This connector brings 24 V at 0.27 A through a motor's housing to its brake. It stands on a flat metal pad; coordinates start at the centre of the pad's 7 mm lead hole. That hole has a 10 mm counterbore, 0.78 mm deep, for a 7 x 1 mm O-ring, and opens into a 35 mm bore whose axis lies 23.3 mm below the pad and 6.2 mm to the -y side, turned by 12° anticlockwise from x, seen from above. M2 threads at (-6, -6.8) and (6, 6.8) fix the connector; those at (-6, 6.8) and (6, -6.8) take the cable plug's screws.

The plug fits over a collar 7 x 8.3 mm and 5.3 mm high, and seals with a flat gasket round its foot. Two 1 mm contacts stand at y = ±1.55; each has a 1.6 mm collar, and a tail that is soldered to a lead before fitting. IP65 applies with the plug on.

Water must not pass along the contacts, so flame-retardant PBT is moulded round them. Their collars lie in the middle of a 2.1 mm deck, with 0.8 mm of plastic on each side, which also holds them against the plug's push and pull.

The base is 16.6 x 18.4 x 4.2 mm and covers the O-ring. At the two fixing screws it is cut down to lugs of 1.3 mm, so heads and washers sink into pockets. The plug's screws pass through 2.2 mm holes into the metal pad, and the plastic carries no thread. A seat 0.5 mm deep round the shroud takes the plug's gasket; it is 1.2 mm wide along the sides and 0.7 mm across the cut corners.

Below, a 6.84 mm neck locates the part and lines the lead hole. Its end is cut to a 17.7 mm radius, just short of the housing's bore. A 4 mm gap in one side, starting 2 mm down, lets the soldering iron reach the tails.

The part in CadQuery (millimetres):

```python
"""Brake receptacle. Moulded round its contacts."""

import math
import cadquery as cq

LEAD_IN, LAND = 0.3, 0.2
MOULDED_SLIP = 0.16  # play of a pilot that stays as moulded
CLEAR = {2: 2.2, 2.5: 2.8, 3: 3.4}
REAR_SPIGOT_D = 35
POWER_PITCH = 3.1
PIN_D, PIN_NOSE = 1, 0.25  # all contacts
POWER_PIN = (4.7, 1.6, 7.7)  # length above the collar's underside, collar, tail
COLLAR_H = 0.5
SHROUD_WALL = 0.9
SHROUD_CUT = 0.6
BURIED_DECK = 2.1  # with the contacts' collars moulded into its middle
SEAL_SEAT = (1.2, 0.5)  # width, depth: round a shroud, for the plug's gasket
BRAKE_PLUG_Y = 6.2
BRAKE_PLUG_TURN = -12
BRAKE_PAD_TOP = 23.3
BRAKE_BASE = (16.6, 18.4, 4.2)
BRAKE_SHROUD = (7, 8.3, 5.3)  # length, width, height above the base
BRAKE_SCREWS, BRAKE_PLUG_HOLES = [(-6, -6.8), (6, 6.8)], [(-6, 6.8), (6, -6.8)]
BRAKE_PINS = [-POWER_PITCH / 2, POWER_PITCH / 2]
BRAKE_LUG_T, BRAKE_DECK_Z = 1.3, 2.9
BRAKE_NECK_D, BRAKE_NECK_H = 7, 9  # pilots the receptacle and lines the lead hole right down to the housing's bore
NECK_PILOT, NECK_GAP = 2, 4  # below the pilot, a gap for the soldering iron on the side away from the leads
COLLAR_Z = (BURIED_DECK - COLLAR_H) / 2  # over a deck's underside


def slope(angle):
    return math.tan(math.radians(angle))


def turned(profile):
    """The solid that a profile of (radius, z) sweeps about z."""
    return cq.Workplane("XZ").polyline(profile).close().revolve(360, (0, 0, 0), (0, 1, 0))


def block(length, width, height, radius, draft=0.0, z=0.0):
    """A rounded block on the plane z that narrows away from it; a negative height hangs below."""
    less = 2 * abs(height) * slope(draft)
    start = cq.Sketch().rect(length, width)
    end = cq.Sketch().rect(length - less, width - less)
    if radius:
        start = start.vertices().fillet(radius)
        end = end.vertices().fillet(radius)
    solid = cq.Workplane().placeSketch(start, end.moved(cq.Location(cq.Vector(0, 0, height)))).loft(ruled=True)
    return solid.translate((0, 0, z))


def bevelled(length, width, height, cut, draft=0.0, z=0.0):
    """The same with its corners cut off straight."""
    less = 2 * abs(height) * slope(draft)
    start = cq.Sketch().rect(length, width).vertices().chamfer(cut)
    end = cq.Sketch().rect(length - less, width - less).vertices().chamfer(cut)
    solid = cq.Workplane().placeSketch(start, end.moved(cq.Location(cq.Vector(0, 0, height)))).loft(ruled=True)
    return solid.translate((0, 0, z))


def shroud(size, z):
    """It stands on the floor of the gasket's seat."""
    length, width, height = size
    return bevelled(length, width, height + SEAL_SEAT[1], SHROUD_CUT, 0.6, z - SEAL_SEAT[1])


def seal_seat(size, z, cut):
    return bevelled(size[0] + 2 * SEAL_SEAT[0], size[1] + 2 * SEAL_SEAT[0], -SEAL_SEAT[1], cut, 1, z)


def shroud_well(size, z, floor):
    """With its lead-in."""
    length, width, height = size
    length, width, top = length - 2 * SHROUD_WALL - 0.1, width - 2 * SHROUD_WALL - 0.1, z + height
    well = bevelled(length, width, floor - top, 0.3, 0.6, top)
    return well, bevelled(length + 2 * LEAD_IN, width + 2 * LEAD_IN, -2 * LEAD_IN, 0.4, 45, top)


def brake_contacts():
    return [turned(pin_profile(POWER_PIN)).translate((0, y, BRAKE_DECK_Z + COLLAR_Z)) for y in BRAKE_PINS]


def pin_profile(size):
    """Radius and z of a straight contact, from the tail to the nose; z = 0 is the collar's underside."""
    length, collar, tail = size
    r = PIN_D / 2
    return [(0, -tail), (r - PIN_NOSE, -tail), (r, PIN_NOSE - tail), (r, 0), (collar / 2, 0), (collar / 2, COLLAR_H), (r, COLLAR_H), (r, length - r), (r - PIN_NOSE, length), (0, length)]


length, width, height = BRAKE_BASE
receptacle = block(length, width, height, 2, 1)
for x, y in BRAKE_SCREWS:
    lug = bevelled(8, 8, height, 1.4, -1, BRAKE_LUG_T)
    receptacle = receptacle.cut(lug.translate((x + math.copysign(1.5, x), y + math.copysign(1.5, y), 0)))
receptacle = receptacle.cut(seal_seat(BRAKE_SHROUD, height, 2)).union(shroud(BRAKE_SHROUD, height))
for tool in shroud_well(BRAKE_SHROUD, height, BRAKE_DECK_Z + BURIED_DECK):
    receptacle = receptacle.cut(tool)

neck = (BRAKE_NECK_D - MOULDED_SLIP) / 2
receptacle = (
    receptacle
    .union(turned([(0, 0), (neck, 0), (neck, -NECK_PILOT), (neck - 0.09, -BRAKE_NECK_H), (0, -BRAKE_NECK_H)]))
    .cut(turned([(0, BRAKE_DECK_Z), (neck - 0.97, BRAKE_DECK_Z), (neck - 0.85, -BRAKE_NECK_H), (0, -BRAKE_NECK_H)]))
    .cut(block(2 * neck, NECK_GAP, BRAKE_NECK_H - NECK_PILOT, 0, 1, -BRAKE_NECK_H).translate((-neck, 0, 0)))
)

spigot = (
    cq.Workplane("YZ", origin=(-length / 2, -BRAKE_PLUG_Y, -BRAKE_PAD_TOP))
    .circle(REAR_SPIGOT_D / 2 + LAND)
    .extrude(length)
    .rotate((0, 0, 0), (0, 0, 1), -BRAKE_PLUG_TURN)
)
receptacle = receptacle.cut(spigot)

holes = (
    cq.Workplane("XY", origin=(0, 0, -1))
    .pushPoints(BRAKE_SCREWS + BRAKE_PLUG_HOLES)
    .circle(CLEAR[2] / 2)
    .extrude(height + 2)
)
receptacle = receptacle.cut(holes)
for contact in brake_contacts():
    receptacle = receptacle.cut(contact)

result = receptacle
```
